- Wheel rim for a 120 kg indoor robot.
- Datum: the rim's outer face; depths run inward.
- Tyre: airless rubber, 310 x 62 mm. Its 208 mm bore is stretched on and must be held sideways over a 40 mm wide bead.
- Hub: a flat flange of 124 mm diameter at a depth of 30 mm, with four M10 studs on a 100 mm circle.
- A centring sleeve of 67.9 mm sits on the hub and comes out through the rim. Its 72 mm lip, 2 mm thick, lies against the hub's flange and must be trapped there.
- Loads: 900 N on the wheel, 630 N sideways at the floor, and 60 N m of drive torque.
- Wet, salty floors.
- 200 rims a year.

At 200 a year a sand pattern is affordable and a die isn't. The rim is cast in A356, turned where tyre and hub sit, drilled and painted. The sleeve's bore and recess and the faces under hub and nuts are masked: 0.06 mm of paint on each side would use up the sleeve's 0.1 mm of play, and nuts work loose on paint. Bare aluminium would corrode there against the steel hub on wet, salty floors, so the whole rim gets a chromate conversion coat, about 0.001 mm thick, before it is masked and painted.

The tyre stretches onto a 213 mm seat between two 222 mm lips, 40 mm apart. The barrel is about 4 mm thick, and its inside opens toward both faces so that it leaves the sand.

Four wide spokes, 9 mm thick, join barrel and hub. If one spoke takes the whole side force, it bends at 630 × (155 - 65) = 57 N m where it is about 72 mm wide: 57,000 / (72 × 9² / 6) = 59 MPa, without counting the ribs. Each spoke has a forked rib with 2° of draft. At sharp inner corners the casting would tear as it cools, and cracks would start under load, so all of them get 3 mm radii. The program draws those where the spokes meet barrel and hub. It leaves the ribs' corners sharp, and a note on the pattern's drawing gives them theirs: "unmarked inner corners R3". The outer ribs stand at least 3.6 mm inside the spokes' edges, since the radius at their foot takes 2.9 mm.

A 68 mm bore takes the sleeve, and a 73 mm recess, turned 2.1 mm deep, +0.1/0, traps its lip. A 2 mm recess would leave the 2 mm lip no play, and a lip 0.1 mm over size would then hold the rim that far off the hub's flange. The four 11 mm stud holes don't centre the wheel.

CAD program (CadQuery, mm):

```python
"""Rim."""

import math
import cadquery as cq

CLEAR = {2.5: 2.9, 3: 3.4, 4: 4.5, 5: 5.5, 6: 6.6, 8: 9, 10: 11}
RIM_W = 50
RIM_D = 222
BEAD_D = 213
RIM_LIP = 5
DISC_DEPTH, DISC_T, RIB_DEPTH = 21, 9, 10
STUD_CIRCLE = 50
HUB_CAP_D = 68
LIP_RECESS = 2.1  # +0.1/0, for the sleeve's 2 mm lip


def polar(r, angle):
    return r * math.cos(math.radians(angle)), r * math.sin(math.radians(angle))


def evenly(count, start=0):
    return [start + 360 * k / count for k in range(count)]


HUB_FACE = -DISC_DEPTH - DISC_T
STUD_ANGLES = evenly(4, 45)
SPOKE_ANGLE, WEB_R, ARCH_R, RIM_INSIDE, DRAFT = 24, 65, 72, 102, 2
CAST_R = 3  # in the casting's inner corners; the drawing's note gives it to the ribs, which are drawn sharp


def rib(a, b, depth, width=5):
    """A flat bar from a to b, drafted from its top at depth down into the disc."""
    length = math.dist(a, b)
    angle = math.degrees(math.atan2(b[1] - a[1], b[0] - a[0]))
    height = DISC_DEPTH + 1 - depth
    foot = width + 2 * height * math.tan(math.radians(DRAFT))
    return (
        cq.Workplane("XY", origin=((a[0] + b[0]) / 2, (a[1] + b[1]) / 2, -depth))
        .slot2D(length + width, width, angle)
        .workplane(offset=-height)
        .slot2D(length + foot, foot, angle)
        .loft()
    )


def window(z):
    """The opening between two spokes at one height. It stops 0.5 short of the barrel, so that it doesn't cut into it."""
    draft = (z - HUB_FACE) * math.tan(math.radians(DRAFT))
    inner, outer, root, tip = WEB_R - 15, RIM_INSIDE + 1, 34 - draft, 42 - draft
    return (
        cq.Sketch()
        .polygon([(inner, root), (outer, tip), (outer, outer), (tip, outer), (root, inner), (inner, root)])
        .circle(RIM_INSIDE - 0.5 + draft, mode="i")
        .circle(WEB_R - draft, mode="s")
        .vertices()
        .fillet(CAST_R)
        .moved(cq.Location(cq.Vector(0, 0, z)))
    )


def rim_ribs():
    """One spoke's forked rib, with its arch; it runs into the barrel."""
    spoke = (
        cq.Workplane("XZ")
        .polyline([(ARCH_R - 2.5, -RIB_DEPTH), (ARCH_R + 2.5, -RIB_DEPTH),
                   (ARCH_R + 3, -DISC_DEPTH - 1), (ARCH_R - 3, -DISC_DEPTH - 1)])
        .close()
        .revolve(2 * SPOKE_ANGLE, (0, 0, 0), (0, 1, 0))
        .rotate((0, 0, 0), (0, 0, 1), -SPOKE_ANGLE)
    )
    for side in (1, -1):
        spoke = spoke.union(rib((40, 0), polar(ARCH_R, side * 11), RIB_DEPTH))
        spoke = spoke.union(rib(polar(ARCH_R, side * SPOKE_ANGLE),
                                polar(RIM_INSIDE + 2, side * (SPOKE_ANGLE - 5)), RIB_DEPTH - 5))
    return spoke.intersect(cq.Workplane("XY").circle(RIM_INSIDE + 3).extrude(1.5 * RIM_W, both=True))


r, bead = RIM_D / 2, BEAD_D / 2

# barrel and disc, corners (r, z)
section = (
    cq.Sketch()
    .polygon([(RIM_INSIDE + 1, 0), (r - 1, 0), (r, -1), (r, -RIM_LIP), (bead, -RIM_LIP),
              (bead, RIM_LIP - RIM_W), (r, RIM_LIP - RIM_W), (r, 1 - RIM_W), (r - 1, -RIM_W),
              (RIM_INSIDE + 0.7, -RIM_W), (RIM_INSIDE, HUB_FACE), (0, HUB_FACE), (0, -DISC_DEPTH),
              (RIM_INSIDE + 0.3, -DISC_DEPTH), (RIM_INSIDE + 1, 0)])
    .vertices(cq.selectors.BoxSelector((RIM_INSIDE - 1, HUB_FACE - 1, -1), (RIM_INSIDE + 1, 1 - DISC_DEPTH, 1)))
    .fillet(CAST_R)
)
part = cq.Workplane("XZ").placeSketch(section).revolve(360, (0, 0, 0), (0, 1, 0))

opening = cq.Workplane("XY").placeSketch(window(HUB_FACE - CAST_R - 1), window(CAST_R + 1 - DISC_DEPTH)).loft()
for angle in evenly(4):
    part = part.cut(opening.rotate((0, 0, 0), (0, 0, 1), angle))
ribs = rim_ribs()
for angle in evenly(4):
    part = part.union(ribs.rotate((0, 0, 0), (0, 0, 1), angle))

# hub cap and stud holes, from the hub face
hub_face = cq.Workplane(cq.Plane(origin=(0, 0, HUB_FACE), xDir=(1, 0, 0), normal=(0, 0, -1)))
result = (
    part.copyWorkplane(hub_face)
    .pushPoints([(0, 0)])
    .cboreHole(HUB_CAP_D, HUB_CAP_D + 5, LIP_RECESS)
    .pushPoints([polar(STUD_CIRCLE, a) for a in STUD_ANGLES])
    .hole(CLEAR[10])
)
```
